Please design the holder for a suction cup beside a profile bar. There are twelve in a gripper, so 120 a year.

Measure from the bar's vertical inner face and from the plane on which the cup's hexagon seats from below. The cup's axis is vertical, 44 mm from the face. Its G1/4 stud, 9.5 mm long, passes up through your part into a female elbow with a 17 mm hexagon, which clamps the joint. The cup is 62 mm across.

The bar's face reaches from 38 mm below the seat plane to 42 mm above it. A slot for M6 nuts runs along it, 22 mm above the plane.

The cup lets go at 100 N, so no larger pull can arrive. The cell is dry and indoors.

An angle does this job: one leg on the bar, the other under the elbow. It is laser-cut from 3 mm 5052 sheet and bent once, which needs no tooling at 120 a year. This alloy takes the 3 mm inside radius.

The worst pull, 100 N on the cup's axis, bends the upright leg with about 4.3 Nm. At the screw line two 6.6 mm holes leave 36.8 mm of the 50 mm width, and the stress there is 77 N/mm², well within the sheet. The 3 mm also leaves 6.5 mm of the stud for the elbow.

Two M6 screws, 28 mm apart in the slot, keep the bracket upright when the cup is pushed along the bar; a single screw would let it pivot about its own axis. Tightening the elbow turns the bracket about the cup's axis instead, and the screws hold the upright's flat back against the bar. The upright is 38 mm high, which leaves 16 mm above the screws and stays below the bar's top.

The free end is rounded to 25 mm about the cup's axis, so no corner sticks out. The stud's hole is 13.5 mm.

The part in CadQuery (millimetres):

```python
"""Cup bracket. The cup's hexagon seats on z = 0 at the origin."""

import cadquery as cq

PROFILE_H = 80
SLOT_Z = PROFILE_H / 4  # the bar's slots above and below its middle
TOP = 100  # top of the bar over the lips of the cups
MID = TOP - PROFILE_H / 2
CLEAR = {4: 4.5, 5: 5.5, 6: 6.6, 8: 9, 10: 11}  # clearance holes
CUP_H = 52
CUP_HEX_H = 6
G14_HOLE = 13.5
ALU_T, ALU_R = 3, 3
CUP_Z, CUP_REACH, BRACKET_W, BRACKET_H, BRACKET_HOLES = CUP_H + CUP_HEX_H, 44, 50, 38, 28

base = (
    cq.Workplane("XY")
    .moveTo(-CUP_REACH, -BRACKET_W / 2)
    .lineTo(0, -BRACKET_W / 2)
    .threePointArc((BRACKET_W / 2, 0), (0, BRACKET_W / 2))
    .lineTo(-CUP_REACH, BRACKET_W / 2)
    .close()
    .moveTo(0, 0)
    .circle(G14_HOLE / 2)
    .extrude(ALU_T)
)
back = cq.Workplane("XY", origin=(-CUP_REACH, 0, 0)).box(
    ALU_T, BRACKET_W, BRACKET_H, centered=(False, True, False)
)
holes = (
    cq.Workplane("YZ", origin=(-CUP_REACH - 1, 0, 0))
    .pushPoints([(s * BRACKET_HOLES / 2, MID + SLOT_Z - CUP_Z) for s in (-1, 1)])
    .circle(CLEAR[6] / 2)
    .extrude(ALU_T + 2)
)

bracket = (
    base.union(back)
    .edges(cq.selectors.NearestToPointSelector((ALU_T - CUP_REACH, 0, ALU_T)))
    .fillet(ALU_R)
    .edges(cq.selectors.NearestToPointSelector((-CUP_REACH, 0, 0)))
    .fillet(ALU_R + ALU_T)
    .cut(holes)
)

result = bracket
```
